The fixed housing of a robot's turret sits on a deck seat. Heights are from the seat's face, and x points to the stern.

- Seat: 212 mm bore, six M8 bolts on a 236 mm circle, the first 30° from +x.
- Bearing: 120 × 180 × 25 mm, underside at height 19. A ring above it enters the same bore by 7 mm and is held by twelve M6 screws on 194 mm.
- Gear case below: 204 mm across, top at -5. It slides home 14 mm toward -x and takes seven M8 screws on 190 mm, at 45° steps with none at +x.
- End stop: a loose steel roller, 12 × 18 mm, upright from height 0.5 and centred 71.5 mm from the axis. It must travel 15° each way from +x, pushed by a turning lug inside that radius.

The arm tilts the housing with up to 2,390 N m, and the drive can push the roller with 600 N m. Outdoors, IP65. Five a year.

Nearly everything here is round and concentric, so it is turned from 6061 and the rest milled.

The 180 mm bore is 32 mm deep, for the bearing and the ring above it. The wall outside is 14 mm thick, which centres the M6 threads. A 9 mm flange, 260 mm across, takes the seat's bolts. At the peak moment one bolt carries 4 × 2,390 / (6 × 0.236) = 6.8 kN.

Underneath, a spigot centres the housing in the seat. Its lower 3 mm form a lip round the gear case. I mill that away on the stern side of x = -25, so the case can slide in and stop against what remains.

The roller's pocket is a curved slot open to the 143 mm bore. At 600 N m it takes 8.4 kN. The roller's radius is 6 mm and that of the slot's end 6.5 mm, so they touch on a strip 17.5 mm long but only about 1.8 mm wide, at 265 MPa on average and 340 MPa at the peak. 6061-T6 yields at about 275 MPa, and the strip lies close to the bore's edge, so a full push may dent it slightly. A dent widens the strip, and the stop still holds.

CAD program (FreeCAD, mm):

```python
"""Turret housing. Heights count from the ground, so the seat's face lies at z = 341."""

import math
import FreeCAD as App
import Part
from FreeCAD import Vector

PITCH = {3: 0.5, 4: 0.7, 5: 0.8, 6: 1.0, 8: 1.25, 10: 1.5}
CLEARANCE = {3: 3.4, 4: 4.5, 5: 5.5, 6: 6.6, 8: 9, 10: 11}
SLIP = 0.04  # off the radius of a spigot or journal that slides in
M7 = 0.005  # off the radius of a bearing's bored seat
LEAD_IN = 0.5


def polar(radius, angle, about=(0, 0)):
    return about[0] + radius * math.cos(math.radians(angle)), about[1] + radius * math.sin(math.radians(angle))


def ring(radius, count, start=0, about=(0, 0)):
    return [polar(radius, start + 360 * k / count, about) for k in range(count)]


class Screws:
    """A set of like screws: their heads look along way and bear at seat, and they clamp the thickness grip."""

    def __init__(self, d, length, way, seat, points, grip):
        self.d = d
        self.length = length
        self.way = way
        self.seat = seat
        self.points = points
        self.grip = grip

    @property
    def places(self):
        turn = App.Rotation(Vector(1, 0, 0), 180 if self.way == "-Z" else 0)
        return [App.Placement(Vector(u, v, self.seat), turn) for u, v in self.points]


TURRET_BOLTS = Screws(8, 25, "+Z", 350, ring(118, 6, 30), 9)
TURRET_BEARING_Z, TURRET_TOP = (360, 385), 392
TURRET_HOUSING = [(71.5, 336), (102, 336), (102, 333), (106 - SLIP, 333, 1), (106 - SLIP, 341), (130, 341), (130, 350, 1.5), (104, 350), (104, TURRET_TOP), (90 - M7, TURRET_TOP, LEAD_IN),
                  (90 - M7, TURRET_BEARING_Z[0]), (82, TURRET_BEARING_Z[0]), (82, 359), (71.5, 359)]
STOP_ROLLER_R = 6
STOP_ROLLER_Z = (341.5, 359.5)
STOP_CIRCLE_R = 71.5
STOP_POCKET_ANGLE = 15
CASE_LIP_X = -25  # the gear case slides home against the lip, which is left only where x is less than this
RETAINER_SCREWS = Screws(6, 20, "+Z", 398, ring(97, 12), 6)  # at 12 N m each presses 6.7 kN on the ring, which the arm's peak moment lifts with 5.3
GEAR_CASE_Z = (278, 288, 336)
GEAR_CASE_SCREWS = Screws(8, 70, "-Z", GEAR_CASE_Z[0], ring(95, 8)[1:], 58)


def section(profile):
    """Half the section of a turned profile, with its chamfers."""
    points = []
    for before, here, after in zip([profile[-1], *profile], profile, [*profile[1:], profile[0]]):
        p = Vector(here[0], 0, here[1])
        if len(here) > 2:
            points += [p + (Vector(q[0], 0, q[1]) - p).normalize() * here[2] for q in (before, after)]
        else:
            points.append(p)
    return Part.Face(Part.makePolygon(points + points[:1]))


def turned(profile):
    return section(profile).revolve(Vector(0, 0, 0), Vector(0, 0, 1), 360)


def holes(profile, places):
    tool = turned(profile)
    return [tool.transformed(place.toMatrix()) for place in places]


def cleared(screws):
    """Clearance holes for a set of screws."""
    r = CLEARANCE[screws.d] / 2
    return holes([(0, 0), (r, 0), (r, -screws.grip), (0, -screws.grip)], screws.places)


def tapped(screws):
    """Tapped holes for a set of screws, blind with room for the tap."""
    r, pitch, top = screws.d / 2, PITCH[screws.d], -screws.grip
    end = -screws.length - 2 * pitch
    blind = [(0, top), (r, top), (r, end), (r - pitch / 2, end), (r - pitch / 2, end - 2 * pitch), (0, end - 2 * pitch - 0.36 * (r - pitch / 2))]
    return holes(blind, screws.places)


def roller_way(middle, half, start, end_z):
    """What the stop's roller sweeps, half degrees to either side of middle, with its play."""
    room, edges = STOP_ROLLER_R + 0.5, []
    half -= math.degrees(0.5 / STOP_CIRCLE_R)
    for s in (1, -1):
        end = middle + s * half
        side = [Vector(*polar(STOP_CIRCLE_R + s * room, middle + k * half), start) for k in (-1, 0, 1)]
        cap = [Vector(*polar(room, end + s * a, polar(STOP_CIRCLE_R, end)), start) for a in (0, 90, 180)]
        edges += [Part.Arc(*side).toShape(), Part.Arc(*cap).toShape()]
    return Part.Face(Part.Wire(edges)).extrude(Vector(0, 0, end_z - start))


housing = turned(TURRET_HOUSING)
housing = housing.cut(Part.makeBox(110 - CASE_LIP_X, 220, GEAR_CASE_Z[2] - 330, Vector(CASE_LIP_X, -110, 330))).removeSplitter()
housing = housing.cut(roller_way(0, STOP_POCKET_ANGLE, STOP_ROLLER_Z[0], STOP_ROLLER_Z[1]))
housing = housing.cut(cleared(TURRET_BOLTS))
housing = housing.cut(tapped(RETAINER_SCREWS))
housing = housing.cut(tapped(GEAR_CASE_SCREWS))

result = housing
Part.show(result)
```
